In a robot's wrist, a 12 mm gear shaft runs inside a hollow stub that also serves as a pivot. Design the stub; 800 a year, two per robot, and the same piece must suit both places.

Measure from its inner end. Its first 11 mm sit in a 30 mm housing bore. In one place, a 30 × 42 × 7 bearing runs on it from 16 to 23 mm and a 30 × 44 × 7 lip seal from 24.5 to 31.5 mm. In the other, it is housed over 32 mm. The gear shaft needs a 12 × 21 × 5 ball bearing at each end, 22 mm apart. An M5 set screw in the housing points at it, 5 mm from the inner end. Radial load is up to 2 kN, estimated; the bevel gear pushes along the axis with about 60 N. Oil inside. Retaining compound bonds the stub into its housing and the bearings to their seats.

One outside diameter serves housing, bearing and seal, so the stub is a plain cylinder, 32 mm long and 29.96 mm across, which can be plunge-ground in one go. C45 turns well and gives the seal's lip a ground steel track. The retaining compound fills the 0.04 mm of play in the housing and in the 30 mm bearing; dry, the stub would be loose in both.

Inside, a 21 mm seat 5 mm deep at each end takes the small bearings. The bore between is 17 mm, and its shoulders keep them 22 mm apart.

Strength is no issue. With 2 kN at 19.5 mm and support ending at 11 mm, bending is 17 N m, or 7 MPa on a 30/17 mm tube.

Against the gear's thrust, a flat 0.5 mm deep lies under the set screw, centred 5 mm from the inner end. It still leaves 4 mm of wall over the bearing seat. Chamfers of 0.8 mm at the ends lead the stub into the bearing. They are too short for the seal, which wants a slim taper down to about 27.5 mm, and the flat's edges could nick its lip on the way through. So line the seal with a rolled strip of thin plastic film, push the stub in until the flat is past the lip, and draw the film out before pushing it home. Put the retaining compound into the bores of housing and bearing, not on the stub, or the bare lip will wipe it off and may leak.

The part in OpenSCAD (millimetres):

```openscad
// Bearing sleeve.

$fn = 96;

PLAY = 0.04;
FLAT_DEPTH = 0.5;  // under a set screw
SLEEVE_D = 30;
SLEEVE_L = 32;
SLEEVE_BORE = 17;
SEAT_D = 21;       // at both ends of the bore
SEAT_L = 5;
EDGE = 0.8;        // chamfer
SLEEVE_FLAT_Z = 5;
SLEEVE_FLAT_L = 5;

module turned_sleeve() {
    outer = (SLEEVE_D - PLAY) / 2;
    bore = SLEEVE_BORE / 2;
    seat = SEAT_D / 2;

    rotate_extrude()
        polygon([
            // outside, upward
            [outer - EDGE, 0],
            [outer, EDGE],
            [outer, SLEEVE_L - EDGE],
            [outer - EDGE, SLEEVE_L],
            // inside, downward
            [seat + EDGE, SLEEVE_L],
            [seat, SLEEVE_L - EDGE],
            [seat, SLEEVE_L - SEAT_L],
            [bore + EDGE, SLEEVE_L - SEAT_L],
            [bore, SLEEVE_L - SEAT_L - EDGE],
            [bore, SEAT_L + EDGE],
            [bore + EDGE, SEAT_L],
            [seat, SEAT_L],
            [seat, EDGE],
            [seat + EDGE, 0]
        ]);
}

module flat(shaft, z, length) {
    translate([shaft / 2 - FLAT_DEPTH, -shaft, z - length / 2])
        cube([shaft / 2 + FLAT_DEPTH, 2 * shaft, length]);
}

difference() {
    turned_sleeve();
    flat(SLEEVE_D, SLEEVE_FLAT_Z, SLEEVE_FLAT_L);
}
```
